The nose cover of a floor scrubber is a thin formed ABS shell, open below and behind, and it needs a base by which it stands on the chassis. Positions run from the centreline and forward from the shell's rear rim. Four posts with flat tops carry the base, at 238 mm each side and 64 mm forward, and at 112 mm each side and 249 mm forward; M6 screws come up through them. At that height the shell is about 609 mm wide inside at the rim and 304 mm deep, its two front corners are cut off at a slant, about 105 mm across and 93 mm along, and its front leans back as it rises. The nose slides on from the front, past electronics and wiring 330 mm wide that reach 213 mm forward. Two scanners end 3 mm below the post tops. The nose weighs under 10 kg and gets knocked. 300 a year.

The base stiffens the shell's open edge and gives the screws something to hold. I make it of ABS, so it bonds to the shell with the same adhesive and swells with heat at the same rate. It is routed from 8 mm sheet, since a laser melts and chars ABS this thick and gives off poisonous fumes.

A thickness of 8 mm takes an 8 mm long M6 threaded insert in each of the four holes. The holes are 8 mm wide, to suit the usual M6 insert for plastics: 7 mm would be 1 mm too small for it. The underside is flat, so it rests on the posts and clears the scanners.

The outline follows the inside of the shell less a 0.1 mm glue line, taken at the upper face. Because the front leans, the square-cut edge leaves a wedge of about 2 mm at its foot there, which the adhesive fills.

An opening 360 mm wide runs in from the rear to 220 mm, so the nose slides past the electronics. About 84 mm of sheet remains across the front.

The model, in CadQuery:

```python
"""Shell floor. x runs from the centreline, y forward and z up; the shell's rear rim is at y = 586 and the post tops are at z = 356."""

import cadquery as cq

SIDES = (1, -1)


def flip(v, side=-1):
    """A point or direction of the right side, on the given side."""
    return (side * v[0], *v[1:])


FORMED = 3  # wall of the vacuum-formed shells
SHELL_BACK, SHELL_FOOT = 586, 356
SHELL_SIDE = ((308, SHELL_BACK, SHELL_FOOT), (1, 0.03, 0.02))
NOSE_FRONT = ((0, 920, 250), (0, 220, 52))  # rises from (y, z) = (920, 250) to (868, 470)
NOSE_CORNER = [(303, 814, 100), (294, 760, 1044)]
NOSE_CORNER_WAY = (0.556, -0.48, -0.193)
BOND = 0.1  # glue line
NOSE_POSTS = [(238, 650), (-238, 650), (112, 835), (-112, 835)]

EDGE = 22  # outer rounding of the shell
INSET = FORMED + BOND
THICK = 8
TOP = SHELL_FOOT + THICK
BACK = SHELL_BACK + 2


def outside(point, normal):
    """All that lies beyond the inner face of a shell wall."""
    return (
        cq.Workplane(cq.Plane(origin=point, normal=normal))
        .workplane(offset=-INSET)
        .rect(3000, 3000)
        .extrude(600)
    )


# the room inside the shell, just below the floor's top
corner_normal = (cq.Vector(*NOSE_CORNER[1]) - cq.Vector(*NOSE_CORNER[0])).cross(
    cq.Vector(*NOSE_CORNER_WAY)
)
corner_face = (NOSE_CORNER[0], corner_normal.toTuple())

room = (
    cq.Workplane("XY", origin=(0, 0, TOP))
    .moveTo(0, BACK + 200)
    .rect(800, 400)
    .extrude(-60)
    .cut(outside(*NOSE_FRONT))
)
for side in SIDES:
    for point, normal in (SHELL_SIDE, corner_face):
        room = room.cut(outside(flip(point, side), flip(normal, side)))

# the upright edges at the nose corners
room = room.edges().filter(
    lambda e: e.BoundingBox().zlen > 1 and e.Center().y > BACK + 100
).fillet(EDGE - INSET)

opening = (
    cq.Workplane("XY", origin=(0, 0, SHELL_FOOT))
    .moveTo(0, 653)
    .rect(360, 306)
    .extrude(THICK)
    .edges("|Z")
    .fillet(20)
)

result = (
    room.faces(">Z")
    .wires()
    .toPending()
    .extrude(-THICK, combine=False)
    .cut(opening)
    .pushPoints(NOSE_POSTS)
    .hole(8)  # for M6 inserts, 8 long
)
```
